Cover for a side-looking camera on a cleaning robot's flank. It must protect the camera's body without blocking its view.

All sizes in mm from the middle of the camera's flat back; u along the robot, v up, w outward.

- The camera is 110.4 long (u), reaches v −16 to 16 and w 21.5.
- Its three optics are 11 in diameter, at u −28, 0 and 28, v −6, w 15. They look outward and 29 degrees down.
- An M3 thread in each end of the camera, at v 8, w 7, is free for fixing the cover.
- The cover stands in a flat recess of 118 × 82, centred on the datum. Its floor lies at w 0, 1 to 2 deep in the flank, and its corners are rounded to 6.
- Splashes, cleaning cloths, people brushing past.
- 4,000 a year, two per robot.

The camera looks down and out, so the pod's lower face slopes the same way, and a window of 80 × 16 mm is cut in that slope. It leaves 6.5 mm beyond the outer optics at each end.

I mould it in PC-ABS with 2.5 mm walls. It is 116.6 mm long and about 76 mm high, against the recess's 118 × 82, and stands about 27 mm out. With square upper corners it wouldn't sit flat: they would overlap the recess's rounded ones by about 0.6 mm. People brush past it, too. So the crest is rounded to 8 mm, and the outer edges round both ends to 3 mm: right down to the recess at the upper corners, and running out along the slope toward its foot. The foot's own two corners have 4 mm, seen from outside. All four clear the recess's corners by at least 0.5 mm.

The end walls draw in by 1 degree toward the crest, so the camera sets the pod's length there. At 116 mm they would overlap the camera by 0.08 mm at each end at w 21.5, and the pod would jam before it is seated. At 116.6 mm they leave 0.2 mm at w 21.5 and 0.5 mm at the screws. The corners inside are rounded to 1 mm, which leaves 0.16 mm to the camera's edges; 1.25 mm would leave less than 0.1 mm. The two M3 screws mustn't pull the walls in by all of that: the slope is only 14 mm from the screw, and a 2.5 mm wall bent by 0.5 mm would stay strained by 1.5 × 2.5 × 0.5 / 14² = 1.0%, where PC-ABS bears about 0.5% for good. So a self-adhesive plastic washer, 0.3 mm thick and 8 mm across, goes round the thread in each end of the camera before the pod is put on. The screws then bend the walls by only 0.2 mm, which strains them by 0.4%. Their 3.4 mm holes run across the mould's opening direction; drilling them afterwards saves two slides.

The slope would run out to a feather edge at its foot. It is cut off there with a land of about 1 mm, which fills properly and also takes the gate, hidden in the recess.

Splashes can get in through the window, between the camera and the slope. The foot lies flat on the recess and would keep the water behind it. So it has two drain notches 6 mm wide, at u −40 and 40, cut right through from its edge up to v −28. There the hollow behind the slope is 3.5 mm deep; at v −32 it is only 1.3 mm, which a drop can bridge. They lie along the mould's opening direction and need no slides.

The model, in FreeCAD:

```python
"""Camera pod."""

import math
import FreeCAD as App
import Part
from FreeCAD import Vector

THIN = 2.5  # small mouldings
DRAFT = math.tan(math.radians(1.5))
POD_HALF = 58.3  # leaves 0.2 to the camera near the crest; at the screws, washers of 0.3 on the camera fill the wider gap
POD_EDGE = 3  # rounding of the outer edges round both ends
POD_SCREW = (8, 7)
POD_TOE = -37.5  # its slope ends here in a land of 1


def rounded(x0, x1, y0, y1, z, height, radius):
    """A box with its upright edges rounded."""
    box = Part.makeBox(x1 - x0, y1 - y0, height, Vector(x0, y0, z))
    return box.makeFillet(radius, [e for e in box.Edges if e.BoundBox.ZLength > height / 2])


POD_PROFILE = [(-54, -8), (13, 29, 8), (38, 7, 5), (40, -8)]  # up, out from the seat


def pod_form(inset, edge_radius):
    """Built on its seat: x along the robot, y up, z outward."""
    corners = [Vector(-70, c[0], c[1]) for c in POD_PROFILE]
    points = []
    for k, corner in enumerate(corners):
        come = (corner - corners[k - 1]).normalize()
        go = (corners[(k + 1) % len(corners)] - corner).normalize()
        inward = (come + go).cross(Vector(1, 0, 0)) * (1 / (1 + come.dot(go)))
        points.append(corner + inward * inset)
    form = Part.Face(Part.makePolygon(points + points[:1])).extrude(Vector(140, 0, 0))
    for corner, point in zip(POD_PROFILE, points):
        if len(corner) > 2:
            middle = Vector(0, point.y, point.z)
            form = form.makeFillet(corner[2] - inset, [e for e in form.Edges if (e.CenterOfMass - middle).Length < 0.1])

    # the ends lean inward with the draft
    top = POD_HALF - 0.7 - inset
    bottom = top + 50 * DRAFT / 1.5
    ends = Part.makePolygon([
        Vector(-bottom, -70, -10),
        Vector(bottom, -70, -10),
        Vector(top, -70, 40),
        Vector(-top, -70, 40),
        Vector(-bottom, -70, -10),
    ])
    form = form.common(Part.Face(ends).extrude(Vector(0, 140, 0)))

    # all edges of both ends but the lowest, which is cut away
    edges = [e for e in form.Edges if abs(e.CenterOfMass.x) > POD_HALF / 2 and e.CenterOfMass.z > -5]
    return form.makeFillet(edge_radius, edges)


drilled = True

pod = pod_form(0, POD_EDGE)
pod = pod.cut(pod_form(THIN, 1))  # more would come too near the camera's edges
pod = pod.common(rounded(-POD_HALF - 0.2, POD_HALF + 0.2, POD_TOE, 50, 0, 40, 4))  # it rounds the foot's corners
pod = pod.cut(rounded(-40, 40, -14, 2, 0, 40, 4))
for u in (-40, 40):
    pod = pod.cut(rounded(u - 3, u + 3, -50, -28, -1, 10, 1))  # drain notches
if drilled:
    pod = pod.cut(Part.makeCylinder(3.4 / 2, 140, Vector(-70, *POD_SCREW), Vector(1, 0, 0)))

result = pod
Part.show(result)
```
